Outer shell of the door of a laboratory vacuum oven. It carries hinges and latch on its edges and shows the chamber through a window.

Datum: centre of the door's front face; x right, z up, y back from that face (mm).

- The door covers a cabinet front 750 × 762. Its side edges may reach y = 70.
- The chamber's mouth, 502 × 521 and centred, must be fully visible.
- A glass pane, 600 × 610, is stuck behind the front on tape 16 wide.
- Left edge: M5 hinge screws at y = 14 and 32, z = 281 ± 25 and −241 ± 25. A snap-in socket for a 10 hole at y = 26, z = −172.
- Right edge: M5 latch screws at (y, z) = (11, 29), (11, −29) and (43, −29).
- The door weighs 36 kg; each hinge sees about 260 N sideways.
- 300 a year.

Front and both side edges come from one DC01 sheet of 1.52 mm. That puts the hinge and latch screws in the same piece as the front, with no seam between them. It takes two bends, and the top and bottom stay open.

The edges are 52 mm deep. This holds the rearmost latch screw, 43 mm back, with 6 mm of metal behind its hole.

The window is a 540 mm square. It clears the chamber's mouth by 19 mm at each side and 9.5 mm above and below. The pane still overlaps it by 30 and 35 mm, about twice the tape's width. Its corners have an 18 mm radius.

All screw holes are 5.5 mm, which leaves room for a small error in the place of the threads behind them. The sheet alone wouldn't hold the hinge load at these screws; they need threaded plates behind it.

The part in CadQuery (millimetres):

```python
"""Door skin. Its front face lies at y = -75 here, so each y is 75 less than in the brief; x and z are the same."""

import cadquery as cq

T = 1.52  # sheet
CLEAR = {3: 3.2, 4: 4.5, 5: 5.5, 6: 6.6, 8: 9}  # holes for screws
HALF_W = 375
HALF_H = 381
BACKING_PITCH = (18, 50)
DOOR_FRONT = -75
DOOR_BACK = -23
DOOR_MID = (DOOR_FRONT + DOOR_BACK) / 2
WINDOW, WINDOW_R = 540, 18
HINGE_Y = -15
HINGE_Z = (281, -241)
LEAF_HOLES = 37
DOOR_JACK = (DOOR_MID, -172)
JACK_D = 10
PIVOT_Y = -40
PIVOT_Z = -4
LATCH_SCREWS = [(-24, 33), (-24, -25), (8, -25)]


def block(half_w, front, radius):
    """A full-height block behind front, with its two front upright edges rounded."""
    return (
        cq.Workplane("XY", origin=(0, front, 0))
        .box(2 * half_w, DOOR_BACK - DOOR_FRONT, 2 * HALF_H, centered=(True, False, True))
        .edges("|Z and <Y")
        .fillet(radius)
    )


# the folded sheet
skin = block(HALF_W, DOOR_FRONT, 2 * T).cut(block(HALF_W - T, DOOR_FRONT + T, T))

# window
skin = skin.cut(
    cq.Workplane("XZ", origin=(0, DOOR_FRONT, 0))
    .rect(WINDOW, WINDOW)
    .extrude(-T)
    .edges("|Y")
    .fillet(WINDOW_R)
)

# hinge screws
for z in HINGE_Z:
    skin = skin.cut(
        cq.Workplane("YZ", origin=(-HALF_W, HINGE_Y - LEAF_HOLES, z))
        .rarray(*BACKING_PITCH, 2, 2)
        .circle(CLEAR[5] / 2)
        .extrude(T)
    )

# door jack
skin = skin.cut(
    cq.Workplane("YZ", origin=(-HALF_W, *DOOR_JACK)).circle(JACK_D / 2).extrude(T)
)

# latch screws
skin = skin.cut(
    cq.Workplane("YZ", origin=(HALF_W, PIVOT_Y, PIVOT_Z))
    .pushPoints(LATCH_SCREWS)
    .circle(CLEAR[5] / 2)
    .extrude(-T)
)

result = skin
```
